Hinged half of a tube clamp on a welding head; 200 a year. Datum: tube axis, x toward the nose, y up, z outward from the head's middle.

- Room: z 13 to 20, within 71 mm of the axis and x 68.
- Hinge: 4 mm pin at x 0, y -65.5, fast in the jaw. The fixed plate's knuckle takes z 16.5 to 20, radius 5.5. Opening: 100°.
- The plate ends at x -0.25. Jaw and plate must not meet on undersize tube.
- Half collet: 78 mm outside, with a central tongue 2 mm thick to radius 41.7. A 3 mm pin at x 4, y -41.2 stops one end; a sprung 3.2 mm catch at x 6, moved by a finger knob over 4 mm, stops the other. An M4 plug in the top edge backs the catch's spring.
- Latch keeper on the top edge, near x 18, pulled toward the plate by up to 790 N at y 74.2.
- A mouth insert hangs on M2 screws at x 64.5, y ±16.5.
- The jaw may sag as it shuts.
- Weld current returns through tube, collets and plates, which must also earth the jaw: a hand can touch it.

The jaw is a C-shaped arm, 6.9 mm thick, milled from 6061-T6 and anodised, all but the collet's seat. That must stay bare: the film insulates, and the jaw is earthed through its collet. Bending is greatest in front of the tube: 790 N x 74.2 mm on a section 26 mm deep gives about 85 MPa, well under the alloy's 276 MPa yield.

At the hinge the jaw keeps only its inner half, 3.3 mm thick, as a lug round a 3.98 mm press bore. The outer half is cut back to 5.7 mm radius for the plate's knuckle, and the cut runs on in a straight edge that lets the jaw swing to 100°.

The parting edge leans from x 0.25 at the hinge to x 1 at the top, which leaves 1.25 mm to the plate there. A 30° slope on its inner face lifts a sagging jaw into place.

The seat has a groove 2.1 mm wide for the tongue, a pin hole, and a bore with a slot for the catch and its knob. A bulb-shaped socket in the top edge keys the keeper. Four shallow arc grooves mark the face.

The model, in build123d:

```python
"""Far jaw. It is drawn on the side of +z and mirrored at the end: in the result, outward is -z."""

from functools import cache
from math import atan2, cos, degrees, dist, radians, sin, sqrt, tan
from build123d import *

CLEAR = {2: 2.4, 2.5: 2.9, 3: 3.4, 4: 4.5}
COUNTERBORE = {2: 4.2, 2.5: 5, 3: 6}
THREAD = {"cover": 7.5, "plate": 7, "insert": 6.5, "catch": 6.5, "neck": 7.5, "motor": 6, "lug": 7.5, "shell": 5.5, "end": 10, "board": 3.2, "rope": 6}  # depths
TIGHT = 0.02
CORNER = 1.3  # inside corners that a 2.5 mm cutter leaves
HEAD_R, REAR_X, REAR_R = 71, -112, 24
NOSE_X, NOSE_HALF, NOSE_SLOPE_ANGLE, NOSE_BLENDS = 68, 18, 45, (12, 4)
BODY_HALF, PLATE_T = 13, 7
FACE_Z = BODY_HALF + PLATE_T
CLAMP_Z = BODY_HALF + PLATE_T / 2
EDGE_BREAK = 0.5
SPLIT, SPLIT_TOP = 0.25, 1
HINGE = (0, -65.5)
HINGE_D = 4
KNUCKLE_R = 5.5
KNUCKLE_PLAY = 0.2
JAW_SWING, JAW_PLAY = 100, 0.1
SLOPE_ANGLE = 30
JAW_SLOPE = 1
JAW_GROOVES, JAW_GROOVE_W, JAW_GROOVE_DEPTH, JAW_GROOVE_ANGLE = (44, 50, 56, 62), 3, 2, 66
INSERT_SCREWS, INSERT_SCREW_SINK = [(64.5, 16.5), (64.5, -16.5)], 2.8
SEAT_R = 39
TONGUE_R, TONGUE_T, TONGUE_PLAY = 41.7, 2, 0.1
COLLET_PIN = (4, -41.2)
COLLET_PIN_D = 3
CATCH_X = 6
CATCH_BORE = 3.3
CATCH_TRAVEL = 4
KNOB_Y = 48.5
KNOB_D = 3
KNOB_SLOT = 3.2
CATCH_THREAD = 4
FOOT_T = 1.2
BASE_ANCHOR = (-19, -7.5)
KEEPER_ANCHOR = (18.5, -9)
ANCHOR_D = 7.4
ANCHOR_NECK = 4


def polar(r, angle, centre=(0, 0)):
    return (centre[0] + r * cos(radians(angle)), centre[1] + r * sin(radians(angle)))


def heading(a, b):
    return degrees(atan2(b[1] - a[1], b[0] - a[0]))


JAW_EDGE = [(SPLIT_TOP, HEAD_R), (SPLIT, HINGE[1])]


def cylinders(points, d, start, end, plane=Plane.XY, mode=Mode.SUBTRACT):
    """Holes, or with Mode.ADD bosses, from start to end along the plane's normal."""
    with Locations(*[plane.location * Location((*p, (start + end) / 2)) for p in points]):
        Cylinder(d / 2, abs(end - start), mode=mode)


def layer(sketch, start, end, mode=Mode.ADD, plane=Plane.XY):
    extrude(plane.offset(start).location * sketch, amount=end - start, dir=plane.z_dir, mode=mode)


def nearest(sketch, points):
    return [sketch.vertices().sort_by_distance((*p, 0))[0] for p in points]


def outline(points, radii=()):
    """A polygon whose corners have these radii, in turn."""
    with BuildSketch() as sketch:
        with BuildLine():
            Polyline(*points, close=True)
        make_face()
        for point, r in zip(points, radii):
            if r:
                fillet(nearest(sketch, [point]), r)
    return sketch.sketch


def panel(x0, x1, y0, y1, r=0):
    return outline([(x0, y0), (x1, y0), (x1, y1), (x0, y1)], [r] * 4)


def slope(start, end, face, way, width):
    """A lead-in along a straight edge of a face that looks toward way (1 or -1); the metal lies left of the edge."""
    fall = tan(radians(SLOPE_ANGLE))
    across = Plane(origin=(*start, face), x_dir=(*polar(1, heading(start, end) + 90), 0), z_dir=(*polar(1, heading(start, end)), 0))
    layer(outline([(2 * width, way * width * fall), (-width, way * width * fall), (-width, -2 * way * width * fall)]), 0, dist(start, end), Mode.SUBTRACT, across)


@cache
def head_outline():
    shoulder = polar(HEAD_R, NOSE_SLOPE_ANGLE)
    with BuildSketch() as sketch:
        with BuildLine():
            Polyline((REAR_X, 0), (REAR_X, HEAD_R), (0, HEAD_R))
            RadiusArc((0, HEAD_R), shoulder, HEAD_R)
            Polyline(shoulder, (NOSE_X, NOSE_HALF), (NOSE_X, 0))
            mirror(about=Plane.XZ)
        make_face()
        for (x, y), r in (((REAR_X, HEAD_R), REAR_R), (shoulder, NOSE_BLENDS[0]), ((NOSE_X, NOSE_HALF), NOSE_BLENDS[1])):
            fillet(nearest(sketch, [(x, y), (x, -y)]), r)
    return sketch.sketch


def anchor(at, grow=0, top=FOOT_T / 2):
    """The neck and bulb that key a latch base or keeper into its plate."""
    with BuildSketch() as sketch:
        with Locations(at):
            Circle(ANCHOR_D / 2 + grow)
        add(panel(at[0] - ANCHOR_NECK / 2 - grow, at[0] + ANCHOR_NECK / 2 + grow, at[1], top))
        waist = at[1] + sqrt(ANCHOR_D**2 - ANCHOR_NECK**2) / 2
        fillet(nearest(sketch, [(at[0] + s * ANCHOR_NECK / 2, waist) for s in (1, -1)]), CORNER + 0.1 - grow)
    return sketch.sketch


def anchor_roots(at, top):
    """Where the anchor's neck meets the plate's edge, which is top(x) high."""
    return [(x, top(x)) for x in (at[0] - ANCHOR_NECK / 2, at[0] + ANCHOR_NECK / 2)]


def clamp_outline(way, lug):
    """Plate (way -1) or jaw (way 1), at the level of its own hinge lug or of the other's."""
    root = (way * SPLIT, HINGE[1] + KNUCKLE_R)
    with BuildSketch() as sketch:
        add(head_outline())
        if way < 0:
            add(panel(-SPLIT, -REAR_X, -2 * HEAD_R, 2 * HEAD_R), mode=Mode.SUBTRACT)
        else:
            add(outline([(SPLIT_TOP, 2 * HEAD_R), *JAW_EDGE, (SPLIT, -2 * HEAD_R), (REAR_X, -2 * HEAD_R), (REAR_X, 2 * HEAD_R)]), mode=Mode.SUBTRACT)
        Circle(SEAT_R, mode=Mode.SUBTRACT)
        if lug:
            with Locations(HINGE):
                Circle(KNUCKLE_R - 0.01)
            fillet(nearest(sketch, [root]), CORNER)
        else:
            # the open jaw's rim stops on the end of the plate's relief; the jaw's own relief stays 0.1 mm clear
            if way < 0:
                rim = polar(HEAD_R - KNUCKLE_R, 90 - JAW_SWING, HINGE)
                corner = (rim[0] - sqrt(HEAD_R**2 - (HEAD_R + rim[1]) ** 2), -HEAD_R)
            else:
                corner = (KNUCKLE_R * tan(radians(JAW_SWING / 2)) + JAW_PLAY, -HEAD_R)
            with Locations(HINGE):
                Circle(KNUCKLE_R + KNUCKLE_PLAY, mode=Mode.SUBTRACT)
            touch = polar(KNUCKLE_R + KNUCKLE_PLAY, -90 + way * (JAW_SWING - 5), HINGE)
            add(outline([HINGE, touch, corner, (0, -HEAD_R - 1)]), mode=Mode.SUBTRACT)
            fillet(nearest(sketch, [root]), CORNER + KNUCKLE_PLAY)
        at = BASE_ANCHOR if way < 0 else KEEPER_ANCHOR
        add(Location((0, HEAD_R)) * anchor(at), mode=Mode.SUBTRACT)
        fillet(nearest(sketch, anchor_roots(at, lambda x: sqrt(HEAD_R**2 - max(x, 0) ** 2))), CORNER)
    return sketch.sketch


def rim_break():
    """What the chamfer takes off the outer face's rim."""
    with BuildPart() as slab:
        layer(head_outline(), FACE_Z - 2 * EDGE_BREAK, FACE_Z)
        chamfer(slab.edges().group_by(Axis.Z)[-1], EDGE_BREAK)
    with BuildPart() as part:
        layer(panel(2 * REAR_X, 2 * NOSE_X, -2 * HEAD_R, 2 * HEAD_R), FACE_Z - EDGE_BREAK, FACE_Z + 1)
        add(slab.part, mode=Mode.SUBTRACT)
    return part.part


def collet_seat(way):
    """Groove for the collet's tongue, hole for its pin, bore and slot for its catch."""
    cylinders([(0, 0)], 2 * (TONGUE_R + TONGUE_PLAY), CLAMP_Z - (TONGUE_T + TONGUE_PLAY) / 2, CLAMP_Z + (TONGUE_T + TONGUE_PLAY) / 2)
    cylinders([(way * COLLET_PIN[0], COLLET_PIN[1])], COLLET_PIN_D - TIGHT, BODY_HALF, FACE_Z)
    cylinders([(way * CATCH_X, CLAMP_Z)], CATCH_BORE, -HEAD_R, -SEAT_R + 2, Plane.XZ)
    cylinders([(way * CATCH_X, CLAMP_Z)], CATCH_THREAD, -HEAD_R, -HEAD_R + THREAD["catch"], Plane.XZ)
    with BuildSketch() as slot:
        with Locations((way * CATCH_X, KNOB_Y + CATCH_TRAVEL / 2)):
            SlotOverall(CATCH_TRAVEL + KNOB_D, KNOB_SLOT, rotation=90)
    layer(slot.sketch, CLAMP_Z, FACE_Z, Mode.SUBTRACT)


@cache
def make_near_jaw():
    with BuildSketch() as grooves:
        for r in JAW_GROOVES:
            SlotArc(Edge.make_three_point_arc(polar(r, -JAW_GROOVE_ANGLE), (r, 0), polar(r, JAW_GROOVE_ANGLE)), JAW_GROOVE_W)
    with BuildPart() as part:
        layer(clamp_outline(1, True), BODY_HALF + JAW_PLAY, CLAMP_Z - JAW_PLAY)
        layer(clamp_outline(1, False), CLAMP_Z - JAW_PLAY, FACE_Z)
        add(rim_break(), mode=Mode.SUBTRACT)
        layer(grooves.sketch, FACE_Z - JAW_GROOVE_DEPTH, FACE_Z, Mode.SUBTRACT)
        collet_seat(1)
        slope(JAW_EDGE[0], polar(HEAD_R, heading(*JAW_EDGE), JAW_EDGE[0]), BODY_HALF + JAW_PLAY, -1, JAW_SLOPE)
        cylinders([HINGE], HINGE_D - TIGHT, BODY_HALF, CLAMP_Z)
        cylinders(INSERT_SCREWS, CLEAR[2], BODY_HALF, FACE_Z)
        cylinders(INSERT_SCREWS, COUNTERBORE[2], FACE_Z - INSERT_SCREW_SINK, FACE_Z)
    return part.part


piece = make_near_jaw()

with BuildPart() as part:
    add(piece)
    mirror(about=Plane.XY, mode=Mode.REPLACE)

result = part.part
```
